Closing the gearbox of a floor robot's roller brush, this cover holds the outer ends of its shafts; 100,000 are needed a year. With x from the motor's axis and heights from the case's rim, the case is a chain of rounds of 15 mm radius at x 0, 14.2 at 28.4 and 11 at 46.4, with 5 mm posts at (21.5, ±13.6) and (-13, 10.2); fixed 2 mm pins at x 14 and 28.4 end 1.6 mm above the rim, and a 3 mm shaft at x 46.4 turns at 1,160 rpm in a bronze bush 6 mm across and 4 long. The motor's pinion ends 4.5 mm below the rim and must not creep off its shaft, the gear at x 28.4 ends 0.6 below, and the one at x 46.4 ends 0.2 below with a gate stub on its face at 6 mm radius; a jam loads the pins with up to 45 N.

The cover has to hold three centres true under load, so it is moulded in glass-filled nylon, which is stiffer than the plain grade. The plate is 2 mm thick and follows the case, with 2.5 mm clearance holes for three 2.2 mm screws.

Blind seats of 2.02 mm hold the pins' ends, with 0.2 mm beyond them. Low bosses outside keep material over the seats. The bush presses into a 10 mm boss, in a bore of 5.94 mm, a light fit because filled nylon gives little. A shoulder 1 mm thick stops it.

A ring 6 mm across reaches down to 0.4 mm above the pinion and keeps it on its shaft. Another boss, 0.4 mm deep, limits the float of the gear at x 28.4. A groove 0.5 mm deep, centred on 6 mm radius, clears the gate stub.

The part in build123d (millimetres):

```python
"""Roller gear cover. Its z = 0 is the outside of the case's floor, so the case's rim lies at z = 13.6 (CASE_H)."""

import math
from build123d import *

SIDES = (-1, 1)  # left, right
THIN = 2.0
DRAFT = 0.6
VESTIGE = 0.5  # room for what a gate leaves
PLAY, LEAD_IN = 0.2, 0.3  # running clearance between mouldings; chamfer of a seat


def both(*points):
    """Each point on the left side, then on the right."""
    return [(x, side * y) for side in SIDES for x, y in points]


def polar(r, degrees, about=(0, 0)):
    return (about[0] + r * math.cos(math.radians(degrees)), about[1] + r * math.sin(math.radians(degrees)))


def centres(a, b):
    """Centre distance of two gears, each (module, teeth, shift)."""
    return a[0] * (a[1] + b[1]) / 2


SMALL_BOSS = 4.8
SMALL_CLEAR = 2.5
PINION, FIRST_WHEEL, FIRST_PINION = (0.5, 12, 0.3), (0.5, 44, -0.3), (0.6, 12, 0.3)
IDLER = (0.6, 36, -0.3)
SOCKET_GEAR = (0.6, 24, 0.3)
PIN_SEAT = 2.02
PRESS = 0.04
GEAR_W, PINION_W = 4, 5.5
PINION_Z = 3.6
UPPER_Z = 9
CASE_H = 13.6
FIRST_X = centres(PINION, FIRST_WHEEL)
ROLLER_PIN = 3
ROLLER_BUSH_D = 6
ROLLER_BUSH_L = 4
IDLER_X = FIRST_X + centres(FIRST_PINION, IDLER)
SOCKET_X = IDLER_X + centres(IDLER, SOCKET_GEAR)
DRIVE_SCREWS = (*both((21.5, 13.6)), (-13, 10.2))


def discs(points, d):
    with BuildSketch() as s:
        with Locations(*points):
            Circle(d / 2)
    return s.sketch


def disc(d, at=(0, 0)):
    return discs([at], d)


def link(x0, r0, x1, r1):
    """Two circles on the X axis and the tangents between them."""
    a = math.degrees(math.acos((r0 - r1) / (x1 - x0)))
    with BuildSketch() as s:
        with BuildLine():
            ThreePointArc(polar(r0, a, (x0, 0)), (x0 - r0, 0), polar(r0, -a, (x0, 0)))
            Line(polar(r0, -a, (x0, 0)), polar(r1, -a, (x1, 0)))
            ThreePointArc(polar(r1, -a, (x1, 0)), (x1 + r1, 0), polar(r1, a, (x1, 0)))
            Line(polar(r1, a, (x1, 0)), polar(r0, a, (x0, 0)))
        make_face()
    return s.sketch


def prism(sketch, z0, z1, taper=DRAFT, on=Plane.XY):
    """The sketch extruded from height z0 to z1 of a plane, narrowing by the taper on its way."""
    solids = []
    for face in sketch.faces():
        solid = extrude(face.moved(Pos(0, 0, z0)), z1 - z0, dir=(0, 0, 1), mode=Mode.PRIVATE).solid()
        if taper:
            flanks = [f for f in solid.faces() if abs(f.normal_at().Z) < 0.5]
            solid = solid.draft(flanks, Plane.XY.offset(z0), taper if z1 > z0 else -taper)
        solids.append(solid.moved(on.location))
    return Part(solids)


def pad(sketch, z0, z1, taper=DRAFT, on=Plane.XY):
    add(prism(sketch, z0, z1, taper, on))


def pocket(sketch, z0, z1, taper=DRAFT, on=Plane.XY):
    add(prism(sketch, z0, z1, taper, on), mode=Mode.SUBTRACT)


def pierce(sketch, z0, z1, on=Plane.XY):
    pocket(sketch, z0, z1, 0, on)


def seats(points, d, z0, z1, taper=0):
    """Round seats with a lead-in at z0."""
    pocket(discs(points, d), z0, z1, taper)
    pocket(discs(points, d + 2 * LEAD_IN), z0, z0 + math.copysign(LEAD_IN + 0.1, z1 - z0), 45)


SOCKET_GATE_R = 6


def pin_seats(pins, mouths, floor):
    """Blind seats that keep the gears' pins captive."""
    for at, mouth in zip(pins, mouths):
        seats([at], PIN_SEAT, mouth, floor)


KEEPER_Z = PINION_Z + PINION_W + 0.4


def drive_plan(inset):
    return link(0, 15 - inset, IDLER_X, 14.2 - inset) + link(IDLER_X, 14.1 - inset, SOCKET_X, 11 - inset)


DRIVE_PINS = ((FIRST_X, 0), (IDLER_X, 0))


def bush_seat(at, mouth, press=2 * PRESS):
    seats([at], ROLLER_BUSH_D - press, mouth, mouth + ROLLER_BUSH_L)
    pierce(disc(ROLLER_PIN + 0.6, at), mouth, mouth + 2 * ROLLER_BUSH_L)


with BuildPart() as p:
    pad(drive_plan(0) + discs(DRIVE_SCREWS, SMALL_BOSS + 1), CASE_H, CASE_H + THIN, 0)
    pad(disc(5, DRIVE_PINS[1]), CASE_H, UPPER_Z + GEAR_W + PLAY, 0)
    pad(discs(DRIVE_PINS, 4.6), CASE_H + THIN, CASE_H + THIN + 1, 0)
    pad(disc(6) - disc(3), CASE_H, KEEPER_Z)  # keeps the pinion on its shaft
    pad(disc(ROLLER_BUSH_D + 4, (SOCKET_X, 0)), CASE_H + THIN, CASE_H + ROLLER_BUSH_L + 1, 0)
    bush_seat((SOCKET_X, 0), CASE_H, 1.5 * PRESS)  # filled nylon takes a lighter press
    pierce(disc(2 * SOCKET_GATE_R + 2.4, (SOCKET_X, 0)) - disc(2 * SOCKET_GATE_R - 2.4, (SOCKET_X, 0)), CASE_H, CASE_H + VESTIGE)  # clears the socket gear's gate
    pin_seats(DRIVE_PINS, (CASE_H, UPPER_Z + GEAR_W + PLAY), CASE_H + THIN - 0.2)
    pierce(discs(DRIVE_SCREWS, SMALL_CLEAR), CASE_H, CASE_H + THIN)

result = p.part
```
